- Shaft of a drone's direct-drive rotor motor. It joins the turning bell to two bearings in the fixed part.
- Datum: underside of the lower bearing, z up.
- Bearings 6001, 12 mm bore, at z = 0 to 8 and 29.5 to 37.5. They go on by hand.
- Bell: 12.00 mm bore from z = 38.5 to 47, fixed for good to the shaft.
- Propeller hub: lies on the bell at z = 47, is 10 mm thick and must be centred by its 16.03 mm hole.
- Retaining clip for a 9 mm groove, 1.1 mm thick, under the lower bearing; 11 mm of room below.
- Lift pulls the bell up with 237 N at 3,200 rpm. Torque goes from bell to hub directly.
- Wet, fertiliser dust. Four per drone, 8,000 a year.

The shaft carries lift but no torque, so strength is easy and the fits decide. I turn it from 303 stainless, which cuts freely and stands the wet.

A head 16 mm across and 2.5 mm high sits on top of the bell. Lift pushes the bell against it, so the press fit alone never has to hold 237 N. The same head centres the propeller hub, with 0.03 mm of play.

Below the head, 12.04 mm gives 0.04 mm of interference in the bell. The rest is 11.98 mm, slides through both bearings and is set with retaining compound.

The clip groove is 1.15 mm wide, with its upper edge at z = 0, so lift passes to the lower bearing's inner ring. At its 9 mm core the stress is 237 / 63.6 = 3.7 MPa. A 3.5 mm tail leaves a firm shoulder below the clip. The whole shaft is 53 mm long.

The part in CadQuery (millimetres):

```python
"""Motor shaft."""

import cadquery as cq

MOTOR_H = 41
BELL_TOP = 2.5
BELL_BOSS_H = 6
SHAFT_D, SHAFT_HEAD_D, SHAFT_HEAD_H, SHAFT_TAIL = 12, 16, 2.5, 3.5

BELL_CEILING = MOTOR_H - BELL_TOP
SHAFT_TOP, CLIP_GROOVE_D, CLIP_GROOVE_W, SHAFT_PRESS = MOTOR_H + BELL_BOSS_H, 9, 1.15, 0.04
JOURNAL = (SHAFT_D - 0.02) / 2  # slides into both 6001 bearings by hand, and is set in them with retaining compound
SHAFT_OUTSIDE = [
    (JOURNAL - 0.5, -SHAFT_TAIL),
    (JOURNAL, 0.5 - SHAFT_TAIL),
    (JOURNAL, BELL_CEILING - 0.5),
    ((SHAFT_D + SHAFT_PRESS) / 2, BELL_CEILING),
    ((SHAFT_D + SHAFT_PRESS) / 2, SHAFT_TOP),
    (SHAFT_HEAD_D / 2, SHAFT_TOP),
    (SHAFT_HEAD_D / 2, SHAFT_TOP + SHAFT_HEAD_H - 0.5),
    (SHAFT_HEAD_D / 2 - 0.5, SHAFT_TOP + SHAFT_HEAD_H),
]

shaft = (
    cq.Workplane("XZ")
    .polyline([(0, -SHAFT_TAIL), *SHAFT_OUTSIDE, (0, SHAFT_TOP + SHAFT_HEAD_H)])
    .close()
    .revolve(360, (0, 0, 0), (0, 1, 0))
)
clip_groove = (
    cq.Workplane("XY", origin=(0, 0, -CLIP_GROOVE_W))
    .circle((SHAFT_D + 2) / 2)
    .circle(CLIP_GROOVE_D / 2)
    .extrude(CLIP_GROOVE_W)
)

result = shaft.cut(clip_groove)
```
